The shell is the visible top of a robotic mower. It sheds rain and sun from a sealed lid. Sizes in mm: x runs to the tail from the drive axle, y from the middle, z from the floor.
- The lid has screw holes at (−118, ±88, 244), (−25, ±114, 260), (140, ±100, 276) and (330, ±92, 276); the chin has them at (−78, ±203, 231) and (−36, ±227, 251).
- Fittings rise through it, with half outlines (x, y): lidar (−83, 14), (−47, 69), (50, 66), (70, 14); keypad (92, 12), (119, 67), (279, 66), (304, 11); stop button (321, 33), (343, 46), (368, 33), its corners rounded by 6.5; rain sensor 18 × 36 at x −111, its corners rounded by 7.
- The button's flange stops upward at z 288.
- Clear wheels of radius 118, centred at z 118, from y ±187 to ±254.
- Someone may lift the 23.1 kg mower by it.
- 10,000 a year.

Sun and rain for years point to ASA, and a large curved skin at this volume to injection moulding. The wall is 3.8 mm.

Twelve bosses, 8 mm across at their tips, reach down to the lid and chin, with blind pilot holes for thread-forming screws, so no screw shows on top. If only four of them carry the lifted mower, each takes 227 / 4 = 57 N.

The windows stand 0.6 mm outside the given outlines, which leaves room for scatter in both mouldings. The outlines of lidar and keypad have sharp corners, so the windows' corners there are rounded by only 0.6 mm, which keeps the gap at 0.6 mm; radii of 2.6 and 2.1 mm would shrink it to 0.2 and 0.3 mm. The button's window misses this: its corners are rounded by 3.6 mm and the button's by 6.5 mm, so the gap there grows to 1.2 mm; a radius of 7.1 mm would keep it at 0.6 mm. The core forms the windows and meets the cavity at the skin, so they need no slides. To let the core draw, their edges have 1° of draft, opening toward the inside, which widens them there by 0.07 mm a side. The skin rises by 32 mm along the lidar's window, where a taper from one level would vary the gap by 0.6 mm. So each corner is set out from its own height on the skin, and between the corners the gap stays within 0.1 mm of its size. Two ribs end at z 288, before and behind the button, and are its upper stop. Three more cross ribs stiffen the nose and the tail.

The lower edge arches over the wheels, and the mould parts along it. All bosses and ribs point down, in the direction of draw.

CAD program (CadQuery, mm):

```python
"""Shell."""

import math
import cadquery as cq

CASE = (3.9, 3.1, 4.4, 8)
DRAFT = 0.7
SHELL_WALL, SHOULDER_BLEND, WINDOW_GAP, FOOT_Z = 3.8, 8, 0.6, 100
ROOF_EDGE = 270
ROOF_ROWS = [
    (-220, 184, 134, 184, 162, 181, 168), (-184, 215, 125, 215, 155, 212, 198), (-145, 241, 116, 247, 150, 237, 226),
    (-112, 263, 108, 269, 146, 255, 244), (-75, 284, 100, 287, 144, 269, 261), (-38, 298, 93, 300, 144, 279, 276),
    (0, 307, 92, 307, 146, 286, 286), (42, 311, 98, 309, 150, 290, 287), (92, 312, 107, 305, 156, 289, 279),
    (160, 306, 118, 298, 162, 283, 256), (244, 300, 130, 290, 168, 278, 242), (320, 297, 134, 291, 170, 284, 258),
    (380, 293, 134, 289, 170, 285, 268), (450, 279, 134, 277, 170, 274, 261)]
FLANK_ROWS = [
    (-166, 0, -188, 0, 210, -217, 0, 155, -221, 0), (-166, 58, -187, 60, 211, -216, 62, 155, -220, 63),
    (-165, 99, -185, 106, 213, -214, 112, 155, -218, 114), (-161, 114, -180, 128, 217, -208, 136, 157, -212, 139),
    (-149, 117, -168, 145, 222, -192, 153, 163, -195, 157), (-126, 111, -142, 173, 235, -162, 180, 181, -165, 184),
    (-100, 105, -114, 197, 248, -131, 204, 198, -134, 208), (-72, 99, -84, 219, 262, -97, 226, 212, -100, 230),
    (-40, 93, -49, 235, 275, -57, 244, 222, -59, 248), (-3, 92, -5, 241, 285, -6, 255, 226, -6, 259),
    (40, 98, 40, 232, 288, 48, 254, 220, 49, 258), (84, 106, 84, 217, 286, 100, 246, 205, 102, 251),
    (133, 114, 133, 203, 280, 147, 229, 196, 155, 240), (194, 123, 194, 195, 272, 206, 218, 198, 215, 232),
    (266, 132, 266, 191, 270, 282, 213, 208, 292, 228), (325, 134, 334, 186, 279, 362, 208, 219, 376, 225),
    (364, 128, 384, 171, 282, 423, 193, 225, 440, 209), (386, 104, 412, 137, 283, 452, 153, 227, 468, 162),
    (394, 56, 421, 70, 283, 460, 78, 228, 474, 80), (396, 0, 423, 0, 285, 462, 0, 228, 476, 0)]
BROW = [(-260, 170), (-232, 170), (-206, 173), (-186, 182), (-157, 199), (-129, 216), (-96, 233), (-62, 247), (-31, 258), (-9, 263), (13, 265)]
ARCH = [(14, 249), (53, 241), (87, 220), (110, 192), (135, 158), (158, 130), (185, 118), (216, 117), (276, 122), (345, 133), (424, 143), (540, 147)]
SILL, SILL_H, FLANK_CREASE, FLANK_CREASE_AT = (120, 410, 3), 16, (10, 150, 2.4), 0.8
CHIN_TABS = [(-78, 203, 231), (-36, 227, 251)]
LOW_DECK_Z = 260
DECK_Z = 276
SHELL_SCREWS = [(-118, 88, 244), (-25, 114, LOW_DECK_Z), (140, 100, DECK_Z), (330, 92, DECK_Z)]
LIDAR_X = -5
SURROUND = [(-83, 14), (-47, 69), (50, 66), (70, 14)]
PANEL = [(92, 12), (119, 67), (279, 66), (304, 11)]
STOP = [(321, 33), (343, 46), (368, 33)]
STOP_FLANGE_Z = 288
RAIN = [(-120, 18), (-102, 18)]


def lean(depth, degrees=1.0):
    return abs(depth) * math.tan(math.radians(degrees))


def mirrored(half):
    """Places (x, y, ...) on the left and then on the right side; as an outline, it runs counter-clockwise."""
    return [(p[0], -p[1], *p[2:]) for p in half] + [tuple(p) for p in half[::-1] if p[1]]


def inward(points, inset):
    """A counter-clockwise outline, moved inward."""
    moved = []
    for before, here, after in zip(points[-1:] + points[:-1], points, points[1:] + points[:1]):
        a, b = [cq.Vector(p[1] - q[1], q[0] - p[0]).normalized() for p, q in ((before, here), (here, after))]
        corner = cq.Vector(here[0], here[1]) + (a + b) * (inset / (1 + a.dot(b)))
        moved.append((corner.x, corner.y))
    return moved


def outline(points, radius, z):
    """A closed wire at height z with rounded corners."""
    face = cq.Face.makeFromWires(cq.Wire.makePolygon([cq.Vector(x, y, z) for x, y in points], close=True))
    return face.fillet2D(radius, face.Vertices()).outerWire()


def peg(d, z0, z1, draft, at):
    """A boss or hole of diameter d at z0 that narrows toward z1; a negative draft widens it."""
    return cq.Solid.makeCone(d / 2, d / 2 - lean(z1 - z0, draft), abs(z1 - z0), cq.Vector(at[0], at[1], z0), cq.Vector(0, 0, z1 - z0))


def boss(screw, at, tip, root):
    return peg(screw[3], tip, root, -DRAFT, at)


def pilot(screw, at, mouth, floor):
    return peg(screw[1], mouth, floor, 0.55, at)


def rib(x, y, tip, root, thickness=2):
    """A straight rib across the shell from -y to y, with its thickness at the tip."""
    growth = 2 * lean(root - tip, DRAFT)
    return (
        cq.Workplane("XY", origin=(x, 0, tip))
        .rect(thickness, 2 * y)
        .workplane(offset=root - tip)
        .rect(thickness + growth, 2 * y + growth)
        .loft(ruled=True)
    )


def curve(rows, t):
    """The other columns of a table at t in its first column, on a smooth curve through the rows."""
    k = max(0, min(len(rows) - 2, sum(row[0] <= t for row in rows) - 1))
    span = rows[k + 1][0] - rows[k][0]
    u = (t - rows[k][0]) / span

    def slope(i, column):
        before, after = rows[max(i - 1, 0)], rows[min(i + 1, len(rows) - 1)]
        return span * (after[column] - before[column]) / (after[0] - before[0])

    return [(1 - u) ** 2 * ((1 + 2 * u) * rows[k][c] + u * slope(k, c)) + u * u * ((3 - 2 * u) * rows[k + 1][c] + (u - 1) * slope(k + 1, c))
            for c in range(1, len(rows[0]))]


def roof(x, y, inset=0.0):
    """Height of the shell's top, or of the surface that lies inset under it."""
    if inset:
        return roof(x, y) - inset * math.hypot(1, (roof(x + 6, y) - roof(x - 6, y)) / 12, (roof(x, y + 6) - roof(x, y - 6)) / 12)
    spine, crease_y, crease_z, valley_y, valley_z, edge_z = curve(ROOF_ROWS, x)
    beyond = (abs(y) - crease_y + math.hypot(abs(y) - crease_y, 3)) / 2
    hood = spine + (crease_z - spine) * ((abs(y) - beyond) / crease_y) ** 2
    fender = (edge_z - valley_z) / (ROOF_EDGE - valley_y)
    scoop = crease_z - valley_z + fender * (valley_y - crease_y)
    return hood + fender * beyond - scoop * math.tanh(1.3 * beyond / (valley_y - crease_y)) / math.tanh(1.3)


def flank():
    """Close stations round the right half: run, crease, shoulder, hip, foot and the outward direction."""
    flipped = lambda row: tuple(-v if k in (1, 3, 6, 9) else v for k, v in enumerate(row))
    rows, run = [flipped(FLANK_ROWS[1]), *FLANK_ROWS, flipped(FLANK_ROWS[-2])], [0.0]
    for a, b in zip(rows, rows[1:]):
        run.append(run[-1] + math.dist(a[5:7], b[5:7]))
    table, stations = [(t, *row) for t, row in zip(run, rows)], []
    for t in [a + (b - a) * k / 3 for a, b in zip(run[1:-2], run[2:-1]) for k in range(3)] + [run[-2]]:
        row, before, after = curve(table, t), curve(table, t - 1), curve(table, t + 1)
        out = cq.Vector(before[6] - after[6], after[5] - before[5]).normalized()
        stations.append((t - run[1], cq.Vector(*row[:2]), cq.Vector(*row[2:5]), cq.Vector(*row[5:8]), cq.Vector(*row[8:], FOOT_Z), out))
    return stations


def girdle(half):
    """The curve through one point of each station, and its mirror image; they meet square to the middle plane."""
    run = [station[0] for station in flank()]
    ys = [0, *(p.y for p in half[1:-1]), 0]
    slopes = ys[1] / run[1], ys[-2] / (run[-2] - run[-1])
    return [
        cq.Edge.makeSpline(
            [cq.Vector(p.x, s * y, p.z) for p, y in zip(half, ys)],
            tangents=[cq.Vector(0, s * slope, 0) for slope in slopes],
            parameters=run,
            scale=False,
        )
        for s in (1, -1)
    ]


def swell(x, start, end, height):
    """It rises smoothly from nothing at both ends."""
    return height * math.sin(math.pi * min(max((x - start) / (end - start), 0), 1)) ** 2


def band(edges):
    """The face through a row of curves: straight between two, smooth through more."""
    if len(edges) == 2:
        return cq.Face.makeRuledSurface(*edges)
    return cq.Solid.makeLoft([cq.Wire.assembleEdges([edge]) for edge in edges]).Faces()[0]


def skin(inset=0.0):
    """The shell's body, lofted in bands: sill, lower flank, upper flank under and over its crease, shoulder, fender, hood crease and hood."""
    on_roof = lambda p: cq.Vector(p.x, p.y, roof(p.x, p.y, inset))
    mix = lambda a, b, steps: [a + (b - a) * (k / steps) for k in range(steps + 1)]
    lidar, ribs = cq.Vector(LIDAR_X, 0), []
    for _, crease, shoulder, hip, foot, out in flank():
        shoulder, hip, foot = (p - out * (1.08 * inset) for p in (shoulder, hip, foot - cq.Vector(0, 0, inset)))
        for _ in range(6):
            shoulder = hip + (shoulder - hip) * ((on_roof(shoulder).z - hip.z) / (shoulder.z - hip.z))
        plan = cq.Vector(shoulder.x, shoulder.y)
        way, blend = (crease - plan).normalized(), min(SHOULDER_BLEND - 0.6 * inset, 0.4 * (crease - plan).Length)
        low, high = shoulder + (hip - shoulder).normalized() * blend, on_roof(plan + way * blend)
        outer, inner = crease - way * 4, crease + way * 4
        hood = [on_roof(p) for p in mix(inner, lidar + (inner - lidar) * 0.03, 9)]
        hood[-1] = cq.Vector(hood[-1].x, hood[-1].y, on_roof(lidar).z)
        sill_z = curve(ARCH[6:], max(foot.x, ARCH[7][0]))[0] + SILL_H
        sill = foot + (hip - foot) * ((sill_z - foot.z) / (hip.z - foot.z))
        brow = hip + (low - hip) * FLANK_CREASE_AT + out * swell(hip.x, *FLANK_CREASE)
        foot = foot + out * (swell(foot.x, *SILL) * (sill_z - foot.z) / SILL_H)
        ribs.append([[foot, sill], [sill, hip], [hip, brow], [brow, low],
                     [low * (1 - u) ** 2 + shoulder * (2 * u * (1 - u)) + high * u ** 2 for u in (0, 0.25, 0.5, 0.75, 1)],
                     [on_roof(p) for p in mix(high, outer, 6)], [on_roof(p) for p in (outer, crease, inner)], hood])
    bands = [[girdle(half) for half in zip(*points)] for points in zip(*ribs)]
    faces = [band(side) for edges in bands for side in zip(*edges)]
    bottom, top = [cq.Face.makeFromWires(cq.Wire.assembleEdges(edges)) for edges in (bands[0][0], bands[-1][-1])]
    return cq.Solid.makeSolid(cq.Shell.makeShell([bottom, *faces, top])).fix()


def over_rim():
    """All above the shell's lower edge; some bosses hang below it."""
    pegs = [peg(CASE[3] + 3, z - 1, z + 20, -3, (x, y)) for x, y, z in mirrored(CHIN_TABS + SHELL_SCREWS[1:2])]
    return (
        cq.Workplane("XZ")
        .spline(BROW)
        .lineTo(*ARCH[0])
        .spline(ARCH[1:], includeCurrent=True)
        .lineTo(ARCH[-1][0], 400)
        .lineTo(BROW[0][0], 400)
        .close()
        .extrude(330, both=True)
        .union(cq.Workplane("XY").newObject(pegs))
    )


def window(half, radius):
    """It opens toward the inside by 1° of draft, and each corner has its gap at the height where it meets the skin."""
    corners = mirrored(half)
    return cq.Solid.makeLoft(
        [
            outline([inward(corners, lean(1) * (z - roof(*p)) - WINDOW_GAP)[k] for k, p in enumerate(corners)], radius, z)
            for z in (250, 330)
        ],
        True,
    )


def shell_windows():
    """Round a sharp-cornered fitting, a corner radius equal to the gap keeps the gap even."""
    return [window(half, radius) for half, radius in ((SURROUND, WINDOW_GAP), (PANEL, WINDOW_GAP), (STOP, 3.6), (RAIN, 7.6))]


def shell_posts():
    """Where the shell's screw bosses end: on the lid and on the chin's tabs."""
    return mirrored(SHELL_SCREWS) + mirrored(CHIN_TABS)


def shell_room():
    """The hollow of the shell, round its bosses, ribs and the stop button's rests."""
    bosses = [boss(CASE, p, p[2], 325) for p in shell_posts()]
    pilots = [pilot(CASE, p, p[2] - 1, min(roof(*p[:2], SHELL_WALL) - 1, p[2] + 30)) for p in shell_posts()]
    room = cq.Workplane(obj=skin(SHELL_WALL)).cut(cq.Workplane("XY").newObject(bosses))
    for x in (STOP[0][0] - 2.5, STOP[2][0] + 2.5):
        room = room.cut(rib(x, 26, STOP_FLANGE_Z, 325))
    for x, y, z in ((-150, 112, 226), (-92, 100, 262), (405, 118, 272)):
        room = room.cut(rib(x, y, z, 325))
    return room.union(cq.Workplane("XY").newObject(pilots))


result = (
    cq.Workplane(obj=skin())
    .cut(shell_room())
    .intersect(over_rim())
    .cut(cq.Workplane("XY").newObject(shell_windows()))
)
```
